In a robot servo, this wheel takes the motor's speed down for the first time.

- It is driven by a motor pinion with 8 teeth, module 0.3, 20°, shifted +0.4. The axes are 9 mm apart, and moulded seats may vary this by 0.09 mm.
- It sits on, and drives, an 11-tooth pinion of module 0.3, shifted +0.4, whose teeth are turned down to 3.6 mm at that end.
- Torque 0.037 N·m at stall; about 3,400 rpm.
- Axial room is 1.35 mm, between a bush and another wheel. A shaft 11 mm from the axis limits the radius to 8.2 mm.
- Greased, dry indoor use.
- Make 30,000 a year at low cost.

The centre distance settles the teeth: 2 × 9 / 0.3 - 8 = 52, shifted by -0.4 to suit the pinion. The tip diameter is 15.9 mm, inside the radius allowed.

Tooth force is only 0.037 N·m / 7.8 mm = 4.7 N, so 1 mm of brass is enough and leaves room above and below. A flat wheel can be blanked from C260 sheet, broached and then hobbed, which is cheap at this volume.

The hole has the pinion's own tooth form, so torque passes by shape and not by friction alone. It is 0.03 mm tight on the tips and 0.01 mm on the flanks. A countersink on one face leads the pinion in.

The teeth are thinned by 0.06 mm. Tight seats would close the flanks by 2 × 0.09 × tan 20° = 0.066 mm, which is 0.006 mm more than that, so the mesh can bind. Loose seats, with the axes at 9.09 mm, would lower the contact ratio from 1.27 to 0.98, so one pair of teeth would let go before the next takes over.

The wheel cannot cure both. The middle case seats both the motor and the lower bush of this wheel's pin, so its designer is asked to keep the axes at 9 ± 0.05 mm, play included. The mould can be corrected for this once the first cases are measured. The flanks then close by 2 × 0.05 × tan 20° = 0.036 mm at most, and the contact ratio stays at 1.1 or more. The thinning of 0.06 mm suits that limit, with 0.024 mm to spare.

The part in CadQuery (millimetres):

```python
"""First wheel."""

from math import acos, cos, pi, radians, sin, tan
import cadquery as cq

FIRST_WHEEL = (0.3, 52, 0.06)
FIRST_PINION = (0.3, 11, 0)
PRESSURE_ANGLE, SHIFT, ADDENDUM = 20, 0.4, 0.9  # pinions +SHIFT, wheels -SHIFT; short teeth keep a land of 0.4 modules
STUB_ADDENDUM, EDGE_BREAK = 0.1, 0.1  # stub teeth that key a pinion in its wheel
BRASS_PRESS = (0.03, 0.01)  # of a soft wheel on the stub's tips and flanks
FIRST_WHEEL_W = 1


def tip_d(gear, shift):
    return gear[0] * (gear[1] + 2 * ADDENDUM + 2 * shift)


def root_d(gear, shift):
    return gear[0] * (gear[1] - 2.5 + 2 * shift)


def stub_d(pinion):
    return pinion[0] * (pinion[1] + 2 * SHIFT + 2 * STUB_ADDENDUM)


def polar(r, angle):
    return r * cos(angle), r * sin(angle)


def tooth_outline(gear, shift):
    """Involute teeth with round roots; one tooth points along +x."""
    module, teeth, thinning = gear
    alpha, pitch = radians(PRESSURE_ANGLE), 2 * pi / teeth
    base_r, tip_r, root_r = module * teeth / 2 * cos(alpha), tip_d(gear, shift) / 2, root_d(gear, shift) / 2
    foot_r = max(base_r, root_r + 0.25 * module)

    def half_angle(r):
        roll = acos(base_r / r)
        return (pi / 2 + 2 * shift * tan(alpha) - thinning / module) / teeth + tan(alpha) - alpha - tan(roll) + roll

    middle_r = 0.55 * foot_r + 0.45 * tip_r
    foot, middle, tip = half_angle(foot_r), half_angle(middle_r), half_angle(tip_r)
    outline = cq.Workplane("XY").moveTo(*polar(foot_r, -foot))
    for k in range(teeth):
        a = k * pitch
        outline = (
            outline
            .threePointArc(polar(middle_r, a - middle), polar(tip_r, a - tip))
            .threePointArc(polar(tip_r, a), polar(tip_r, a + tip))
            .threePointArc(polar(middle_r, a + middle), polar(foot_r, a + foot))
            .threePointArc(polar(root_r, a + pitch / 2), polar(foot_r, a + pitch - foot))
        )
    return outline.close()


def stub_hole(pinion, press, depth):
    """The toothed hole of a wheel, which fits the stub of its pinion."""
    (module, teeth, thinning), (on_tips, on_flanks) = pinion, press
    flanks = tooth_outline((module, teeth, thinning + on_flanks), SHIFT).extrude(depth)
    tips = cq.Workplane("XY").circle((stub_d(pinion) - on_tips) / 2).extrude(depth)
    return flanks.intersect(tips)


def mouth_d(pinion):
    """The countersink that leads a stub into its wheel."""
    return stub_d(pinion) + 2 * EDGE_BREAK


def countersunk(x, y, z, d, lead_in, way):
    """The lead-in cone of a hole of diameter d whose mouth at z opens up (way 1) or down (way -1)."""
    return cq.Solid.makeCone(d / 2 + lead_in, d / 2, lead_in, cq.Vector(x, y, z), cq.Vector(0, 0, -way))


def stub_lead_in(pinion, z):
    foot_d = root_d(pinion, SHIFT) - 2 * EDGE_BREAK
    return countersunk(0, 0, z, foot_d, (mouth_d(pinion) - foot_d) / 2, 1)


wheel = FIRST_WHEEL
width = FIRST_WHEEL_W
pinion = FIRST_PINION
press = BRASS_PRESS

result = (
    tooth_outline(wheel, -SHIFT)
    .extrude(width)
    .cut(stub_hole(pinion, press, width))
    .cut(cq.Workplane(obj=stub_lead_in(pinion, width)))
)
```
